Two box-mount receptacles need a seat on the flat side of a motor frame, with room under them for solder cups and leads. From the centre of the power receptacle, the feedback receptacle sits 39 mm to the rear on the same line; their panel cut-outs are 17.5 and 23 mm, their M3 screws lie on squares of 20.6 and 24.6 mm and go on into the frame, and their cups reach 8 mm behind the flanges. An earth tag, 5.7 mm across and 2 mm high with its screw, lies on the frame 25.5 mm to the rear and 4 mm off the line. The frame is open behind both receptacles; it ends 26 mm ahead, and a rim 8 mm high crosses 55 mm behind. The encoder's 3 mm cable comes to the feedback receptacle through a slot in that rim, 20 mm wide and open to 4 mm above the frame. In all 80 are built yearly, for clean-room air.

At 9 mm thick, the block keeps the solder cups 1 mm above the frame's surface, and the openings below give the leads their bends. I mill it from 6061, 70 mm long and 32 mm wide, which reaches from 15 mm ahead of the power receptacle back to the rim.

A channel in the underside, 14 mm wide and 6.5 mm deep, joins the two ports and covers the earth tag. It leaves a 2.5 mm roof, and 1.6 mm beside the power receptacle's screw holes. It runs out at the rear end, where the encoder's cable comes in through the rim's slot; above the slot, the rim closes the channel's last 2.5 mm.

The ports are the shells' own cut-outs. Eight 3.4 mm holes let the receptacles' screws go through into the frame, so the same screws clamp block and receptacles and the block needs no threads.

The model, in CadQuery:

```python
"""Connector block. Lies on the motor frame with z = 0; the leads run in its channel.

The receptacles sit on its other side, z = -9. x runs to the rear from the block's front end, 15 mm ahead of
the power receptacle's centre; the X_ stations count along the motor's axis from a face further ahead.
"""

import cadquery as cq

X_REAR = 269
CLEARANCE = {2.5: 2.9, 3: 3.4, 4: 4.5, 5: 5.5, 6: 6.6}
X_POWER, X_FEEDBACK, X_BLOCK_FROM, BLOCK_WIDE, BLOCK_THICK = 214, 253, 199, 32, 9
CHANNEL_WIDE = 14
CHANNEL_DEEP = 6.5
POWER, FEEDBACK = (26.2, 20.6, 19, 11, 17.1, 8), (31, 24.6, 25.4, 21, 22, 19)
POWER_PORT, FEEDBACK_PORT = 17.5, 23  # the panel cut-outs of these shells


def corners(x, y):
    return [(x, y), (-x, y), (-x, -y), (x, -y)]


RECEPTACLE_SCREWS = [(x + dx, z) for x, size in ((X_POWER, POWER), (X_FEEDBACK, FEEDBACK)) for dx, z in corners(size[1] / 2, size[1] / 2)]
BLOCK_LONG = X_REAR - X_BLOCK_FROM
BLOCK_HOLES = [(x - X_BLOCK_FROM, z) for x, z in RECEPTACLE_SCREWS]
BLOCK_PORTS = [(X_POWER - X_BLOCK_FROM, POWER_PORT), (X_FEEDBACK - X_BLOCK_FROM, FEEDBACK_PORT)]

channel = (
    cq.Workplane("XY", origin=(BLOCK_PORTS[0][0], 0, -CHANNEL_DEEP))
    .box(BLOCK_LONG, CHANNEL_WIDE, CHANNEL_DEEP, centered=(False, True, False))
)

block = (
    cq.Workplane("XY")
    .moveTo(BLOCK_LONG / 2, 0)
    .rect(BLOCK_LONG, BLOCK_WIDE)
    .extrude(-BLOCK_THICK)
    .edges("|Z and <X")
    .fillet(2)
    .cut(channel)
)
for x, d in BLOCK_PORTS:
    block = block.pushPoints([(x, 0)]).hole(d)
block = block.pushPoints(BLOCK_HOLES).hole(CLEARANCE[3])

result = block
```
